A saw's head turns on an iron base and is stopped at 0 and 45 degrees by a hinged finger; this block holds the finger. It is screwed to an upright milled face with two M8 holes 28 mm apart. From the midpoint between them, the base's top edge is 14 mm up, and the finger's pin axis is 27 mm up and 3 mm in front of the face, parallel to it. The finger is 20 mm wide, 18 mm high and round about its 8 mm pin; it points back over the base and must fold forward through 180 degrees. The head pushes it sideways with up to 700 N, about 28 mm behind the face. The fitter must be able to shift the block by 1 mm either way to set the head square. Annual quantity: 1,200.

The finger needs stiff walls on both sides and a seat that can be adjusted. I mill the block from bright S235 flat bar, 54 x 25 x 45 mm.

A step leaves a 12 mm thick foot against the base's face, while the head of the block reaches 13 mm back over the base, 1 mm clear of it. That carries the slot closer to the load.

The slot is 20.2 mm wide and open at front and rear, so the finger can fold over. Its floor lies 9.1 mm under the pin and keeps the finger level. The cheeks are 16.9 mm thick, and the pin is pressed into a 7.98 mm hole.

The screw holes are 10 mm for M8, which gives the 1 mm of setting each way. Friction then holds the block: at 16 kN and a coefficient of 0.15, each screw resists 2.4 kN. The 700 N act about 27 mm above the screws, so each takes 350 N sideways and 700 x 27 / 28 = 675 N up or down from the twist, together 760 N.

The part in build123d (millimetres):

```python
"""Stop block, placed as on the saw: the midpoint between the screw holes, on the base's milled face, is (-131, -121, 453).

x runs along the face, y back over the base and z up.
"""

from math import atan2, cos, degrees, dist, pi, radians, sin
from build123d import *

BASE_TOP = 467
FINGER_X = (-141, -121)
FINGER_PIN = (-124, 480)
FINGER_R = 9
STOP_FACE, STOP_BLOCK, STOP_SCREWS = -121, (54, 25, 45), [(-145, 453), (-117, 453)]
X = (1, 0, 0)
Y = (0, 1, 0)
Z = (0, 0, 1)
CUT = Mode.SUBTRACT
HERE = Location()


def point(frame, *p):
    return list((frame * Pos(*p)).position)


def way(frame, v):
    return list(Vector(point(frame, *v)) - frame.position)


def polar(r, angle, centre=(0, 0)):
    return centre[0] + r * cos(radians(angle)), centre[1] + r * sin(radians(angle))


def several(items):
    return items if isinstance(items, list) else [items]


def across(axis, at):
    return {X: Plane.YZ.offset(at), Y: Plane.XZ.offset(-at), Z: Plane.XY.offset(at)}[axis].location


def rounded(a, b, c):
    """Start, middle and end of the arc at corner b of the path a, b, c; a sharp corner gives one point."""
    turn = shifted(a, b, c, 0)[1]
    if not any(b[2:]) or abs(turn) < 1e-6:
        return [b[:2]]
    radius = b[2] if turn > 0 else -b[2]
    centre, heading = shifted(a, b, c, radius)[0], atan2(b[1] - a[1], b[0] - a[0])
    return [polar(radius, degrees(heading + turn * k / 2) - 90, centre) for k in range(3)]


def outline(corners):
    """A sketch through corners (a, b) or (a, b, radius)."""
    bends = [rounded(*three) for three in zip(corners[-1:] + corners, corners, corners[1:] + corners)]
    with BuildSketch() as sketch:
        with BuildLine():
            arcs = [ThreePointArc(*bend, mode=Mode.PRIVATE) for bend in bends if len(bend) > 1]
            lines = [Line(a[-1], b[0], mode=Mode.PRIVATE) for a, b in zip(bends, bends[1:] + bends) if dist(a[-1], b[0]) > 1e-6]
        make_face([edge for curve in lines + arcs for edge in curve.edges()])
    return sketch.sketch


def shifted(a, b, c, by):
    """Corner b of the path a, b, c, moved so that both legs lie further left."""
    first, second = atan2(b[1] - a[1], b[0] - a[0]), atan2(c[1] - b[1], c[0] - b[0])
    first, second = (second if a == b else first), (first if b == c else second)
    turn = (second - first + pi) % (2 * pi) - pi
    return polar(by / cos(turn / 2), degrees(first + turn / 2) + 90, b), turn


def prism(axis, corners, lo, hi, mode=Mode.ADD, at=HERE):
    extrude(at * across(axis, lo) * outline(corners), hi - lo, dir=way(at, axis), mode=mode)


def block(x0, x1, y0, y1, z0, z1, mode=Mode.ADD, at=HERE):
    with Locations(at * Pos(x0, y0, z0)):
        Box(x1 - x0, y1 - y0, z1 - z0, align=Align.MIN, mode=mode)


def boss(axis, centres, d, lo, hi, mode=Mode.ADD, at=HERE):
    with Locations(*[at * across(axis, (lo + hi) / 2) * Pos(*c) for c in several(centres)]):
        Cylinder(d / 2, hi - lo, mode=mode)


def hole(axis, centres, d, lo, hi, at=HERE):
    boss(axis, centres, d, lo, hi, CUT, at)


(length, width, high), middle, top = STOP_BLOCK, sum(FINGER_X) / 2, FINGER_PIN[1] + FINGER_R
x0, x1, front = middle - length / 2, middle + length / 2, STOP_FACE - 12
with BuildPart() as part:
    prism(X, [(front, top - high), (front + width, top - high), (front + width, top, 3), (front, top, 3)], x0, x1)
    block(x0, x1, STOP_FACE, front + width, top - high, BASE_TOP + 1, CUT)
    block(FINGER_X[0] - 0.1, FINGER_X[1] + 0.1, front, front + width, top - 2 * FINGER_R - 0.1, top, CUT)
    hole(Y, STOP_SCREWS, 10, front, STOP_FACE)  # their play sets the cut square
    hole(X, FINGER_PIN, 7.98, x0, x1)

result = part.part
```
